- One of a pair of levers through which an actuator swings a hoe up. Datum: the pivot at the end of the hoe's link; x along the link, outward past the pivot, and y up from it.
- The pair belongs on the link's end block, 40 mm square and 56 long, centred on the pivot. The levers' inner faces stand 44 apart.
- The actuator's M12 pin bolt passes at (52, 74) and clamps a 44 mm sleeve between the two.
- The actuator pushes with 4.5 kN at most, shared by the pair, within about 31° of square to the line from pivot to pin.
- The link itself carries on from the block toward -x.
- Soil, rain, shocks. 80 a year.

Each lever takes 2.25 kN at a pin 90 mm from the pivot. I cut them from 6 mm S355 by laser. At 6 mm, a lever set 44 mm from its twin ends flush with the 56 mm block.

The foot is an L that sits on two faces of the block, the top and the end. Two welds at right angles resist the turning moment better than one on top, and the block's bore stays untouched.

From there the plate narrows toward the pin. Level with the block's corner it is still about 63 mm wide. The push acts 62 mm from that section, so the stress is 2,250 × 62 / 4,030 = 35 MPa. Round the 12.5 mm hole at least 12 mm of metal remains, and the bolt can be tightened hard on the sleeve.

CAD program (build123d, mm):

```python
"""Link horn. Drawn about the knee, with the link's line along X; it stands on two faces of the link's eye."""

from math import acos, cos, radians, sin, tan
from build123d import *

def polar(centre, length, angle):
    return (centre[0] + length * cos(radians(angle)), centre[1] + length * sin(radians(angle)))


LINK_EYE = 40
PIVOT_HOLE = 12.5
HORN_R = 90
HORN_ANGLE = 55
FORK_T = 6


def corners(points, radii, closed=True):
    """Lines through points, with an arc at each corner that has a radius."""
    stops = []
    for k, (p, r) in enumerate(zip(points, radii)):
        if not r:
            stops.append([p])
            continue
        a, b = (points[k - 1] - p).normalized(), (points[(k + 1) % len(points)] - p).normalized()
        half = acos(a.dot(b)) / 2
        stops.append([p + a * (r / tan(half)), p + (a + b).normalized() * (r / sin(half) - r), p + b * (r / tan(half))])
    edges = []
    for k, stop in enumerate(stops):
        if len(stop) == 3:
            edges.append(Edge.make_three_point_arc(*stop))
        if closed or k + 1 < len(stops):
            edges.append(Edge.make_line(stop[-1], stops[(k + 1) % len(stops)][0]))
    return Wire(edges)


def normal(points):
    return sum((a.cross(b) for a, b in zip(points, points[1:] + points[:1])), Vector()).normalized()


def outline(*points):
    """A face through (x, y) or (x, y, corner radius)."""
    if normal([Vector(*p[:2]) for p in points]).Z < 0:
        points = points[::-1]
    return Face(corners([Vector(*p[:2]) for p in points], [p[2] if len(p) > 2 else 0 for p in points]))


def punch(d, points):
    """Round holes in the open sketch."""
    with Locations(*points):
        Circle(d / 2, mode=Mode.SUBTRACT)


eye, (u, v) = LINK_EYE / 2, polar((0, 0), HORN_R, HORN_ANGLE)
with BuildPart() as horn:
    with BuildSketch():
        add(outline((-eye, eye), (eye, eye), (eye, -eye), (eye + 14, -eye, 4), (u + 25, v + 8, 17), (u - 3, v + 23, 17), (-eye, eye + 8, 4)))
        punch(PIVOT_HOLE, [(u, v)])
    extrude(amount=FORK_T)

result = horn.part
```
